A player sets a table tennis robot from a small wired handset. This is its rear shell. Datum: the seam with the front shell, and the middle of the outline.

- Front shell: 62 x 160 mm at the seam, corners of 8 mm radius. Inside its edge runs a rebate 1.4 mm deep, which begins 0.9 mm in from the outside.
- Circuit board: 55 x 152 mm, 1.6 mm thick, underside 1.4 mm above the seam. It must not sag when keys between 67 mm below and 30 mm above the middle are pressed.
- Four 2.2 x 9.5 mm screws at x ±24, y -73 and 33 pass this shell and the board into the front shell. Their heads must not touch the hand.
- Cable: leaves at the lower end in a 5 mm sleeve, centred 2.5 mm below the seam.
- At most 11 mm deep. 10,000 a year.

Held in the hand and seldom stressed, the shell suits ABS with a 2 mm wall, moulded in an open and shut tool. It is 9 mm deep to the seam and 10.4 mm over its bosses, and its outer edge is rounded to 3 mm for the palm.

Four bosses rise to the board's underside, so each screw clamps shell, board and front in one stack. Wells from behind sink the heads more than 6 mm. With 2 mm of shell and 1.6 mm of board to pass, a 9.5 mm screw still has 5.9 mm for its thread. The lower two stand close to the shell's rounded corners, and this sets the bosses' diameter. At 8 mm the tool's steel in between would be 0.4 mm thick near the floor and 0.7 mm at the seam, some 8 mm tall, and would soon break. All four are therefore 7 mm, which leaves 0.9 mm of steel near the floor, 1.2 mm at the seam, and 0.9 mm of plastic round the wells.

The bosses alone would leave the board free between the keys, so four 3 mm posts carry it as well: two at the sides, one among the lower keys and one near the top.

A lip 1.2 mm high stands in the front's rebate with 0.15 mm of play and keeps the halves in line. The cable's opening is a slot up to the seam, so the sleeve drops in before closing.

CAD program (OpenSCAD, mm):

```openscad
// Handset back, palm side down: z = 0 is its outer face, and the seam with the front shell lies at z = 9.

$fn = 96;

eps = 0.01;

THIN = 2;
CLEAR = 2.5;  // clearance hole of a 2.2 screw
HANDSET_W = 62;
HANDSET_L = 160;
HANDSET_R = 8;
HANDSET_SEAM = 9;
KEYBOARD_Z = 10.4;
HANDSET_SCREWS = [for (x = [-24, 24], y = [-73, 33]) [x, y]];
HANDSET_POSTS = [[0, -45], [-24, -17], [24, -17], [0, 70]];

HANDSET_LEAD_D = 5;
SEAM_LIP = 1.2;
FORM_DRAFT = 2;
FORM_FILLET = 3;
LIP_DRAFT = 5;


// A convex body spanned by the same round child at the four corners.
module cornered() {
    hull()
        for (x = [-1, 1], y = [-1, 1])
            translate([x * (HANDSET_W / 2 - HANDSET_R), y * (HANDSET_L / 2 - HANDSET_R), 0])
                children();
}

// An upright rod from z0 to z1, narrowing by the draft.
module rod(diameter, z0, z1, draft = 0) {
    translate([0, 0, z0])
        cylinder(h = z1 - z0, r1 = diameter / 2, r2 = diameter / 2 - (z1 - z0) * tan(draft));
}

module bosses(diameter, places, z0, z1, draft) {
    for (at = places)
        translate(at) rod(diameter, z0, z1, draft);
}

// The drafted form below the seam, with its bottom edge rounded.
module handset_form(inward) {
    radius = HANDSET_R - inward;
    fillet = FORM_FILLET - inward;
    middle = radius - (HANDSET_SEAM - inward - fillet) * tan(FORM_DRAFT) - fillet / cos(FORM_DRAFT);
    steps = 24;
    arc = [for (k = [0:steps])
        let (a = -90 + k * (90 - FORM_DRAFT) / steps)
        [middle + fillet * cos(a), inward + fillet + fillet * sin(a)]];

    cornered()
        rotate_extrude()
            polygon(concat([[0, inward]], arc, [[radius, HANDSET_SEAM], [0, HANDSET_SEAM]]));
}

// The inner half of the back's wall stands in a rebate of the front.
module seam_lip(inward, height) {
    radius = HANDSET_R - inward;
    cornered()
        translate([0, 0, HANDSET_SEAM - eps])
            cylinder(h = height + eps, r1 = radius, r2 = radius - height * tan(LIP_DRAFT));
}

// The hollow runs straight up through the lip.
module handset_hollow() {
    hull() {
        handset_form(THIN);
        cornered()
            translate([0, 0, HANDSET_SEAM])
                cylinder(h = SEAM_LIP + eps, r = HANDSET_R - THIN);
    }
}

module handset_lead() {
    translate([0, -HANDSET_L / 2 + 4, HANDSET_SEAM - 2.5])
        rotate([90, 0, 0])
            linear_extrude(5) {
                circle(d = HANDSET_LEAD_D);
                translate([-HANDSET_LEAD_D / 2, 0])
                    square([HANDSET_LEAD_D, 2.5 + SEAM_LIP + eps]);
            }
}

module handset_wells() {
    for (at = HANDSET_SCREWS)
        translate(at) rod(5.2, -eps, KEYBOARD_Z - THIN, 1);
}

module handset_back() {
    difference() {
        union() {
            difference() {
                union() {
                    handset_form(0);
                    seam_lip(1.05, SEAM_LIP);
                }
                handset_hollow();
            }
            bosses(7, HANDSET_SCREWS, 1, KEYBOARD_Z, 1);  // any wider, and the tool's steel at the lower corners is too thin
            bosses(3, HANDSET_POSTS, 1, KEYBOARD_Z, 1);
        }
        handset_wells();
        handset_lead();
        for (at = HANDSET_SCREWS)
            translate(at) rod(CLEAR, KEYBOARD_Z - THIN - eps, KEYBOARD_Z + eps);
    }
}

handset_back();
```
